The operator of a plastering robot reads a touch panel with mortar on his gloves, so the panel needs a lid that he can see through and lift out of the way. The panel's frame is 204 × 145 mm and stands 6 mm proud of the console. From its centre, two small hinges sit 68 mm to each side with their axis 85 mm up; their barrels have a radius of 4.5 mm, and their leaves are 18 mm wide and reach down to 65 mm. Buttons limit the room: the nearest rims begin 123 mm to the side and 85 mm below. The lid opens by 160° and bears only its own weight and a hand. Yearly need: 200.

The screen has to stay readable, so the lid is clear acrylic, a flat 3 mm sheet cut by laser. At 222 × 158 mm it weighs about 125 g, which two small hinges carry easily.

It overlaps the panel's frame by 9 mm at each side and 6.5 mm above and below, so drips run off outside the frame. The lower overlap also stands 6 mm clear of the console, enough for a fingertip to lift it.

The upper edge ends 79 mm above the centre, 1.5 mm below the hinge barrels. Each leaf then covers 14 × 18 mm of the lid and is glued there, so there are no holes to start cracks. The sides end at least 12 mm short of the buttons. Corners are rounded to 4 mm.

The model, in OpenSCAD:

```openscad
// Screen lid.

$fn = 96;

width = 222;
height = 158;
thickness = 3;
radius = 4;

module rounded_rectangle(size, r) {
    offset(r = r)
        square([size[0] - 2 * r, size[1] - 2 * r], center = true);
}

linear_extrude(thickness)
    rounded_rectangle([width, height], radius);
```
